Design the control panel's housing for the foot of a floor cabinet, 600 a year.

Datum: middle of the cabinet's front face, at floor level. The cabinet is 696 wide; the door begins at height 289. Two rails, 648 long, reach 16 forward. Their outer faces start at heights 64 and 261 and lean 3 degrees towards each other. At x 0 and ±314, 9.5 forward, the lower rail has 3 mm studs and the upper one screw holes.

The housing carries an oval keypad film, 300 × 86, to be read by someone standing. Behind it sits a 260 × 80 circuit board with thirteen key stems, 3.5 across, placed as on the board's drawing. Three display filters, 46 × 19 × 1, are centred at (-86.5, 9), (-5.5, -5.5) and (73.5, 9) from the film's middle.

It must come off for belt service, and bears splashes, ethanol and shoes.

At 600 a year a mould for so wide a part is hard to pay for, so I vacuum form 6 mm ABS sheet over one raised tool. That sets the rules: 3 degrees of draft, which the rails share, large round corners and no ribs. The sheet will thin where it is drawn deepest. The skin measures some 0.26 m² over an opening of 0.14 m², so 6 mm sheet ends at about 3 on average, the wall drawn here; 3 mm sheet would end at 1.6.

The keypad's face leans back 35 degrees towards a standing reader, in an oval dish 12 deep. Formed sheet varies in thickness, so the film's seat is routed to a set height over the back face, nominally 0.5 deep, to give a known wall of 2.5 under the keys. The router also cuts the 7 mm key holes and three windows of 40.6 × 14.6, each with a ledge 1 mm down on which its filter is sealed.

Three 3.8 holes below hook over the studs, and three 4.5 holes above take screws. To reach the belt, undo the three and swing the housing out.

The part in FreeCAD (millimetres):

```python
"""Fascia."""

import math
import FreeCAD as App
import Part
from FreeCAD import Vector

RIGHT = Vector(1, 0, 0)
HALF = 348
CLEAR = 4.5
FASCIA_HALF, FASCIA_Z, FASCIA_T, DRAFT = 351, (61, 264), 3, 3
SLOPE, CROWN = 35, 3600
FACE = App.Placement(Vector(0, -87, 200), App.Rotation(RIGHT, 90 - SLOPE))
APRON, VALLEY, PILLAR = -92, (296, -44), (312, -54)
NOSE_Z, NOSE = 218, [(-40, 335, 188), (-140, 256, 59)]  # y and half axes
DISH = [(12, 152, 45), (-3, 362, 60)]  # depth and half axes
KEYPAD = (150, 43)
SEAT, SEAT_DEPTH = (KEYPAD[0] + 1, KEYPAD[1] + 1), 0.5  # routed, so that the wall under the keys has a known thickness
PANEL = FACE * App.Placement(Vector(0, 0, -DISH[0][0] - SEAT_DEPTH), App.Rotation())
DISPLAYS = [(-90, 9), (-9, -5.5), (70, 9)]
FILTER, FILTERS = (46, 19, 1), [(x + 3.5, y) for x, y in DISPLAYS]
REBATE, SIGHT = (FILTER[0] + 0.6, FILTER[1] + 0.6), (40.6, 14.6)  # each filter is sealed onto a ledge round its window
ROUND_KEYS = [(-16, 33.5), (0, 33.5), (16, 33.5), (-95, -7), (-95, -19), (-18, -20), (-18, -31.5), (63, -7), (63, -19)]
WIDE_KEYS = [(-80, -13, 16), (-1, -20, 20), (-1, -31.5, 20), (78, -13, 16)]  # x, y, width
KEYS = ROUND_KEYS + [key[:2] for key in WIDE_KEYS]
KEY_HOLE = 7
LEDGES = [
    App.Placement(Vector(0, 0, FASCIA_Z[1]), App.Rotation(RIGHT, DRAFT)),
    App.Placement(Vector(0, 0, FASCIA_Z[0]), App.Rotation(RIGHT, -DRAFT)),
]
LEDGE_HOLES = [App.Placement(Vector(x * 314, -9.5, 0), App.Rotation()) for x in (-1, 0, 1)]
FASCIA_SCREWS, FASCIA_STUDS = [[ledge * hole for hole in LEDGE_HOLES] for ledge in LEDGES]  # the lower edge hooks onto studs
STUD_HOLE = 3.8


def holes(places, d, reach):
    """A cylinder to cut a round hole at each place."""
    pin = Part.makeCylinder(d / 2, 2 * reach, Vector(0, 0, -reach))
    return [pin.transformed(place.toMatrix()) for place in places]


def ellipse(place, a, b):
    """An ellipse's wire. It starts at the top, which keeps the seam of the nose above the crown."""
    edge = Part.Ellipse(Vector(0, 0, 0), a, b).toShape(math.pi / 2, 5 * math.pi / 2)
    return Part.Wire([edge.transformed(place.toMatrix())])


def window(x, y, size, bottom, top):
    """A block with rounded corners, centred on x and y."""
    box = Part.makeBox(size[0], size[1], top - bottom, Vector(x - size[0] / 2, y - size[1] / 2, bottom))
    return box.makeFillet(2, [e for e in box.Edges if e.BoundBox.ZLength > 0.5])


def crown_face(shape):
    """The shape's large, slightly crowned front face."""
    return next(f for f in shape.Faces if isinstance(f.Surface, Part.Cylinder) and f.Surface.Radius > CROWN - 10)


def is_wall(face):
    """Whether a face is upright and not at the back."""
    u0, u1, v0, v1 = face.ParameterRange
    return abs(face.normalAt((u0 + u1) / 2, (v0 + v1) / 2).z) < 0.001 and face.CenterOfMass.y < 0


def fascia_body(inset):
    """The fascia's outside, or with inset its inside. It runs on behind the front frame's face."""
    lean, low, high = math.tan(math.radians(DRAFT)), FASCIA_Z[0] + inset, FASCIA_Z[1] - inset
    place = FACE * App.Placement(Vector(0, 0, -CROWN), App.Rotation(RIGHT, 90))
    crown = Part.makeCylinder(CROWN - inset, 900, Vector(0, 0, -450)).transformed(place.toMatrix())

    sections = []
    for y, a, b in NOSE:
        place = App.Placement(Vector(0, y, NOSE_Z), App.Rotation(RIGHT, 90))
        sections.append(ellipse(place, a - 1.25 * inset, b - 1.6 * inset))
    nose = Part.makeLoft(sections, True, False).common(crown)
    lip = min(crown_face(nose).Edges, key=lambda e: e.CenterOfMass.z)
    nose = nose.makeFillet(6 - inset, [lip])
    nose = nose.common(Part.makeBox(2 * HALF, 200, 248 - 88, Vector(-HALF, -200, 88)))

    half = [VALLEY, PILLAR, (FASCIA_HALF + PILLAR[1] * lean, PILLAR[1]), (FASCIA_HALF + 30 * lean, 30)]
    points = [Vector(x, y, low - 5) for x, y in half + [(-x, y) for x, y in half[::-1]]]
    apron = Part.Arc(points[-1], Vector(0, APRON, low - 5), points[0]).toShape()
    plan = Part.Face(Part.Wire([apron] + Part.makePolygon(points).Edges))
    height = high - low + 10
    body = plan.extrude(Vector(0, 0, height))
    body = body.makeFillet(16, [e for e in body.Edges if e.BoundBox.ZLength > height - 1 and e.CenterOfMass.y < 0])
    if inset:
        plan = max(body.Faces, key=lambda f: f.CenterOfMass.z)
        body = plan.makeOffset2D(-inset).extrude(Vector(0, 0, -height))

    side = [(20, low - 20 * lean), (20, high + 20 * lean), (-200, high - 200 * lean), (-200, low + 200 * lean)]
    side = Part.makePolygon([Vector(-2 * HALF, y, z) for y, z in side + side[:1]])
    body = body.common(Part.Face(side).extrude(Vector(4 * HALF, 0, 0)))
    body = body.common(crown)
    top = max(crown_face(body).Edges, key=lambda e: e.CenterOfMass.z)
    body = body.makeFillet(20 - inset, [top])
    walls = [f for f in body.Faces if is_wall(f)]
    rims = [e for f in walls for e in f.Edges if max(e.BoundBox.XLength, e.BoundBox.YLength) > 0.1]
    body = body.makeFillet(8 - inset, rims)
    body = body.fuse(nose).removeSplitter()

    sections = []
    for depth, a, b in DISH:
        place = FACE * App.Placement(Vector(0, 0, -depth - inset), App.Rotation())
        sections.append(ellipse(place, a + inset / 2, b + inset / 2))
    return body.cut(Part.makeLoft(sections, True, False))


fascia = fascia_body(0).cut(fascia_body(FASCIA_T))
fascia = fascia.cut(Part.makeBox(800, 100, 400, Vector(-400, -0.5, 0)))

# drawn on the panel, then placed
tools = [Part.Face(ellipse(App.Placement(), *SEAT)).extrude(Vector(0, 0, 2 * SEAT_DEPTH))]
tools += [window(x, y, REBATE, -FILTER[2], SEAT_DEPTH) for x, y in FILTERS]
tools += [window(x, y, SIGHT, -FASCIA_T - 1, FASCIA_T + 1) for x, y in FILTERS]
tools += [Part.makeCylinder(KEY_HOLE / 2, 2 * (FASCIA_T + 1), Vector(x, y, -FASCIA_T - 1)) for x, y in KEYS]
fascia = fascia.cut([tool.transformed(PANEL.toMatrix()) for tool in tools])

fascia = fascia.cut(holes(FASCIA_SCREWS, CLEAR, 5) + holes(FASCIA_STUDS, STUD_HOLE, 5))

result = fascia
Part.show(result)
```
